- Innermost drive shaft of a robot's forearm; it turns the tool flange through gears further on.
- Datum: centre of the rear bearing, forward positive.
- Two bearings 12 × 21 × 5, with centres at 0 and +618.
- Coupling hub from −24 to −3.5: bore Ø12, keyway 4 mm wide and 1.8 mm deep.
- A loose sleeve with a 9.03 mm square hole takes the drive on from +629. The next shaft's end is at +646.5.
- That sleeve may come off with the wrist, and is then pushed back on blind, at any angle.
- A tube of Ø20 bore surrounds the shaft and turns at another speed.
- Peak torque about 7 N m; top speed 2,850 rpm.
- Quantity 200 a year.

Speed, not torque, sets the thickness: a Ø12 steel shaft on a 618 mm span whirls at about 3,800 rpm, a third above the top speed. Necking it down between the bearings would lower that, so it keeps one diameter of 12.01 mm over its full 668 mm. It is sawn from 42CrMo4 bar and ground, and needs no turned steps. Both bearings press on from the ends.

Only the ends are milled. At the rear is a keyway, 4 × 18 mm. In front is a 9 mm square, 16 mm long, whose corners are rounded by the bar itself. At 7.2 N m its shear stress is 7,200 / (0.208 × 9³) = 47 MPa.

Over the last 5 mm each flat slopes in by 1.5 mm. This point enters the sleeve at any angle, and its flanks turn it home. Only near 45°, where its corners meet the middle of the hole's sides, can friction hold it; the wrist is then rocked a little about the shaft until the square drops in. The tip stays 2 mm clear of the next shaft.

The part in build123d (millimetres):

```python
"""Flange shaft, along z with its front up; the brief's datum, the rear bearing's centre, is at z = 97.5."""

from math import acos, cos, degrees, dist, radians, sin, tan
from types import SimpleNamespace as Sizes
from build123d import *

LEAD = 0.8
TIGHT = 0.01
KEY = {  # DIN 6885-1 by width, and the low form of DIN 6885-3; shaft and hub are the depths of the keyways
    **{w: Sizes(width=w, height=h, shaft=t1, hub=t2) for w, h, t1, t2 in ((4, 4, 2.5, 1.8), (5, 5, 3, 2.3), (6, 6, 3.5, 2.8), (10, 8, 5, 3.3))},
    "low": Sizes(width=5, height=3, shaft=1.9, hub=1.2)}
FLANGE_SHAFT = Sizes(d=12, start=74, end=742, key=18)
DRIVE_SQUARE = Sizes(side=9, length=16, sleeve=20, lead=(1.5, 5), mouth=2)  # DIN 10; its pointed end goes into the sleeve at any angle, and is turned home by its flanks or, near 45 degrees, by rocking the wrist


def facing(way, at=(0, 0, 0), x=None):
    """A frame at a point, with its z along way."""
    return Plane(at, x_dir=x or ((0, 1, 0) if way[0] else (1, 0, 0)), z_dir=way).location


def up(z, turn=0):
    return Location((0, 0, z), (0, 0, turn))


def polar(r, angle):
    return r * cos(radians(angle)), r * sin(radians(angle))


FORE = (1, 0, 0)
NEAR = (0, -1, 0)
UP = (0, 0, 1)
PLAN = facing(UP)
SIDE = facing(NEAR)


def outline(points):
    """A face from corners (x, y) or (x, y, radius)."""
    flat, stops = [Vector(p[0], p[1]) for p in points], []
    for k, p in enumerate(points):
        here = flat[k]
        if len(p) < 3 or not p[2]:
            stops.append((here, None, here))
            continue
        a, b = (flat[k - 1] - here).normalized(), (flat[(k + 1) % len(flat)] - here).normalized()
        half = acos(a.dot(b)) / 2
        stops.append((here + a * (p[2] / tan(half)), here + (a + b).normalized() * (p[2] / sin(half) - p[2]), here + b * (p[2] / tan(half))))
    edges = []
    for (start, middle, end), following in zip(stops, stops[1:] + stops[:1]):
        if middle is not None:
            edges.append(Edge.make_three_point_arc(start, middle, end))
        if (following[0] - end).length > 1e-6:
            edges.append(Edge.make_line(end, following[0]))
    return upright(Face(Wire(edges)))


def upright(face):
    return face if face.normal_at().Z > 0 else -face


def path(*stops):
    """A face through points; a pair of points is an arc through the first to the second."""
    edges, here = [], stops[0]
    for stop in (*stops[1:], stops[0]):
        arc = isinstance(stop[0], tuple)
        end = stop[1] if arc else stop
        if dist(here, end) > 1e-6:
            edges.append(Edge.make_three_point_arc(here, *stop) if arc else Edge.make_line(here, end))
        here = end
    return upright(Face(Wire(edges)))


def on_circle(centre, r, angle):
    return centre[0] + r * cos(radians(angle)), centre[1] + r * sin(radians(angle))


def hull(r0, r1, span):
    """The band round two wheels, the second one span along x."""
    a, far = degrees(acos((r0 - r1) / span)), (span, 0)
    return path(polar(r0, a), ((-r0, 0), polar(r0, -a)), on_circle(far, r1, -a), ((span + r1, 0), on_circle(far, r1, a)))


def prism(face, frame, start, end, mode=Mode.ADD, taper=0):
    extrude(frame * up(start) * face, amount=abs(end - start), dir=Plane(frame).z_dir * (1 if end > start else -1), taper=taper, mode=mode)


def turned(profile, frame=PLAN, mode=Mode.ADD):
    """Revolves corners (radius, z) about the z of frame."""
    revolve(frame * Rot(90, 0, 0) * outline(profile), Axis(frame.position, Plane(frame).z_dir), mode=mode)


def shaft(start, *rows, bore=0, lead=LEAD):
    """The profile of a stepped shaft: its start, then (diameter, end) for each step. Every outside corner has a lead-in; a low step is all lead-in."""
    points, z = [(bore / 2, start)], start
    for before, (d, end), after in zip((0, *(d for d, _ in rows)), rows, (*(d for d, _ in rows[1:]), 0)):
        r = d / 2
        points += [(r, z + r - before / 2)] if 0 < d - before <= 2.01 else [(r - lead, z), (r, z + lead)] if d > before else [(r, z)]
        points += [(r, end - lead), (r - lead, end)] if d > after else [(r, end)]
        z = end
    return points + [(bore / 2, z)]


def key_face(width, length):
    return hull(width / 2, width / 2, length - width).moved(Pos((width - length) / 2, 0))


def key_frame(d, key, z):
    """The floor of a keyway on the +x side of a shaft along z."""
    return facing(FORE, (d / 2 - KEY[key].shaft, 0, z), UP)


def keyways(*slots):
    """Cuts keyways given as (shaft diameter, key, middle, length)."""
    for d, key, z, length in slots:
        prism(key_face(KEY[key].width, length), key_frame(d, key, z), 0, d / 2, Mode.SUBTRACT)


SHAFT_JOURNAL = FLANGE_SHAFT.d + TIGHT
SHAFT_KEYWAY = (FLANGE_SHAFT.d, 4, FLANGE_SHAFT.start + FLANGE_SHAFT.key / 2 + 1.5, FLANGE_SHAFT.key)
SHAFT_PROFILE = shaft(FLANGE_SHAFT.start, (SHAFT_JOURNAL, FLANGE_SHAFT.end), lead=0.4)


def drive_square(end):
    s, half = DRIVE_SQUARE, DRIVE_SQUARE.side / 2
    flat = outline([(half, end - s.length), (s.side, end - s.length), (s.side, end), (half - s.lead[0], end), (half, end - s.lead[1])])
    for angle in range(0, 360, 90):
        prism(flat, Rot(0, 0, angle) * SIDE, -s.side, s.side, Mode.SUBTRACT)


with BuildPart() as part:
    turned(SHAFT_PROFILE)
    drive_square(FLANGE_SHAFT.end)
    keyways(SHAFT_KEYWAY)

result = part.part
```
